On each side of a toy locomotive, the front deck and nose must be carried from the chassis beam below. This piece makes the step up and turns the joint through a right angle.

Take the first chassis pin as datum. The chassis pins lie at 0 and 8 mm along the beam and point sideways. The deck's pin points back along the beam, to the deck's piece behind this one. The pin sits above the second chassis pin, 16 mm up. A spare place for the same kind of pin is wanted 8 mm up, for other models.

Pins are 4.8 mm with 5.8 mm collars and 5.6 mm barbs. Neighbouring pieces lie in layers 8 mm away on every side. If a child pulls the nose with 30 N, each of the two blocks takes 15 N along the upper pin. Yearly need: 40,000.

Two pin directions in one piece decide the shape: an L with a two-hole foot and an upright whose two holes run at right angles to the foot's. Both legs keep the 7.6 x 7.8 mm section that fits an 8 mm layer.

It is moulded in ABS. The mould opens along the foot's holes, and two side cores form the upright's holes and the pockets between them. The core on the foot's side passes over the foot, whose top is 3.8 mm above the datum, while the lower hole's recess starts at 5 mm.

All four holes are 4.85 mm with 6 mm recesses, so any pin fits from either side. The upright's top is rounded at 3.9 mm about the upper hole.

With 15 N on the upper pin, the section through the lower hole sees 15 x 8 = 120 N mm. Its modulus is about 23 mm³, which gives 5 MPa. A forward pull pushes the deck's piece against the upright, so the barbs will not let go first. The block itself must hold, and ABS, at about 40 MPa, does so nearly eight times over.

The model, in build123d:

```python
"""Corner block. Two holes along Z in the foot, two along X in the upright.

The origin is the middle of the foot's first hole, on the first chassis pin; X runs back along the beam, Y up and Z sideways.
"""

import math
from functools import cache
from build123d import *

PITCH = 8
THICK = 7.8  # along a hole
WIDE = 7.6
HOLE = 4.85
RECESS = 6.0
LAND = 6.2  # the plain length of a hole between its two recesses
RING = 7.2  # the wall round a hole, as the pockets leave it
SKIN = 1.2
POCKET_LONG, POCKET_DEEP = 4.2, 2.9
CROSS, CROSS_ARM, CROSS_LEAD = 4.75, 1.9, 1.0  # free on an axle's tips and on its flanks, which carry the torque
CROSS_GRIP, CROSS_RIB_WIDE, CROSS_RIB_LONG = 4.58, 0.8, 1.5  # two opposite ribs hold an axle in a cross hole; this block has none
SLIT = 1.0
EDGE = 0.2
DRAFT = 0.6
AXLE_LEAD = 0.6
HALF, RADIUS = THICK / 2, WIDE / 2
SLOPE = math.tan(math.radians(DRAFT))
X, Y, Z = Vector(1, 0, 0), Vector(0, 1, 0), Vector(0, 0, 1)


def turned(points):
    """A solid of revolution about Z, from (radius, z) points."""
    with BuildPart() as body:
        with BuildSketch(Plane.XZ):
            Polygon(*points, align=None)
        revolve(axis=Axis.Z)
    return body.part


def drafted(outline, start, end, lean=DRAFT):
    """An outline extruded along Z from start to end; it shrinks on the way by lean."""
    way = Z * (1 if end > start else -1)
    with BuildPart() as body:
        extrude(Plane.XY.offset(start) * outline, amount=abs(end - start), dir=way)
        if lean:
            draft([face for face in body.faces() if abs(face.normal_at().Z) < 0.5], Plane(Z * start, z_dir=way), lean)
    return body.part


def rounded(wide, high, corner=0, at=(0, 0)):
    with BuildSketch() as outline:
        with Locations(at):
            RectangleRounded(wide, high, corner) if corner else Rectangle(wide, high)
    return outline.sketch


def between(x, y):
    return rounded(abs(x[1] - x[0]), abs(y[1] - y[0]), at=(sum(x) / 2, sum(y) / 2))


def cross(across, arm):
    with BuildSketch() as section:
        Rectangle(across + 1, arm)
        Rectangle(arm, across + 1)
        Circle(across / 2, mode=Mode.INTERSECT)
    return section.sketch


@cache
def pin_hole():
    """A round hole along Z, with a recess at each mouth for a pin's collar or barbs."""
    mouth = HOLE / 2 + LAND / 2 * SLOPE
    side = [(mouth, LAND / 2), (RECESS / 2, LAND / 2), (RECESS / 2 + SLOPE, PITCH / 2), (0, PITCH / 2)]
    return turned([*((r, -z) for r, z in reversed(side)), (HOLE / 2, 0), *side])


def cross_ribs(low, high):
    """The two ribs in the ends of a cross hole's arms on Y, ramped off at their sides and beyond low and high."""
    crest, root, ramp = CROSS_GRIP / 2, CROSS_GRIP / 2 + 0.4, 1
    side, edge = CROSS_RIB_WIDE / 2, math.sqrt(crest**2 - (CROSS_RIB_WIDE / 2) ** 2)
    with BuildPart() as ribs:
        add(turned([(root, low - ramp), (root, high + ramp), (crest, high), (crest, low)]))
        with BuildSketch():
            Polygon((0, edge - side / 2), (side + ramp, edge + ramp / 2), (-side - ramp, edge + ramp / 2), align=None)
            mirror(about=Plane.XZ)
        extrude(amount=PITCH, both=True, mode=Mode.INTERSECT)
    return ribs.part


@cache
def cross_hole(half=HALF, blind=False):
    """A cross hole along Z with a lead-in at each mouth; a blind one is entered from +Z, and its ribs run to its floor."""
    with BuildPart() as cutter:
        loft([Plane.XY.offset(half - CROSS_LEAD) * cross(CROSS, CROSS_ARM), Plane.XY.offset(half) * cross(CROSS + 0.35, CROSS_ARM + 0.3)], ruled=True)
        if not blind:
            mirror(about=Plane.XY)
        extrude(Plane.XY.offset(half - CROSS_LEAD) * cross(CROSS, CROSS_ARM), amount=-(2 * half + 0.2 - CROSS_LEAD if blind else 2 * (half - CROSS_LEAD)))
        add(cross_ribs(-half - 1, AXLE_LEAD + CROSS_RIB_LONG - half) if blind else cross_ribs(-CROSS_RIB_LONG / 2, CROSS_RIB_LONG / 2), mode=Mode.SUBTRACT)
    return cutter.part


@cache
def pocket():
    """The waisted pockets in both faces between two holes that lie along X."""
    with BuildSketch() as outline:
        Rectangle(POCKET_LONG, WIDE - 2 * SKIN)
        with GridLocations(PITCH, 0, 2, 1):
            Circle(RING / 2 - 0.1, mode=Mode.SUBTRACT)
    with BuildPart() as cutter:
        add(drafted(outline.sketch, HALF, HALF - POCKET_DEEP))
        mirror(about=Plane.XY)
    return cutter.part


def holes(cells, crossed=()):
    """The holes along Z in a run of cells and the pockets between them; a cross hole is slit so that it springs."""
    cutters = [Pos(Vector(cell) * PITCH) * (cross_hole() if cell in crossed else pin_hole()) for cell in cells]
    for a, b in zip(cells, cells[1:]):
        place = Location((Vector(a) + Vector(b)) * PITCH / 2, (0, 0, 90 * (a[0] == b[0])))
        cutters.append(place * pocket())
        for end in {a, b} & set(crossed):
            way = (Vector(end) - Vector(b if end == a else a)).dot(place.x_axis.direction)
            cutters += [place * drafted(between((0, way * PITCH / 2), (-SLIT / 2, SLIT / 2)), z * HALF, z * (HALF - POCKET_DEEP), 0) for z in (1, -1)]
    return cutters


def plank(outline):
    """A beam's body, drafted both ways from the parting in its middle."""
    with BuildPart() as body:
        add([drafted(outline, 0, z * HALF) for z in (1, -1)])
        fillet([edge for edge in body.edges() if abs(edge.center().Z) > HALF - 0.01], EDGE)
    return body.part


def bar(corners):
    with BuildSketch() as outline:
        for a, b in zip(corners, corners[1:]):
            SlotCenterPoint((Vector(a) + Vector(b)) * PITCH / 2, Vector(b) * PITCH, WIDE)
        if len(corners) > 2:
            inside = Vector(corners[1]) * PITCH + sum((Vector(end) - Vector(corners[1])).normalized() for end in corners[::2]) * RADIUS
            fillet(outline.vertices().sort_by_distance(inside)[0], 0.4)
    return outline.sketch


with BuildPart() as part:
    add(plank(bar([(0, 0), (1, 0), (1, 3)])))
    with BuildSketch(Plane.YZ):
        add(between((2 * PITCH, 4 * PITCH), (-PITCH, PITCH)))
        with Locations((2 * PITCH, 0)):
            Circle(HALF, mode=Mode.SUBTRACT)
    extrude(amount=2 * PITCH, mode=Mode.SUBTRACT)
    add(holes([(0, 0), (1, 0)]), mode=Mode.SUBTRACT)
    with Locations(Plane((PITCH, PITCH, 0), Y, X)):
        add(holes([(0, 0), (1, 0)]), mode=Mode.SUBTRACT)

result = part.part
```
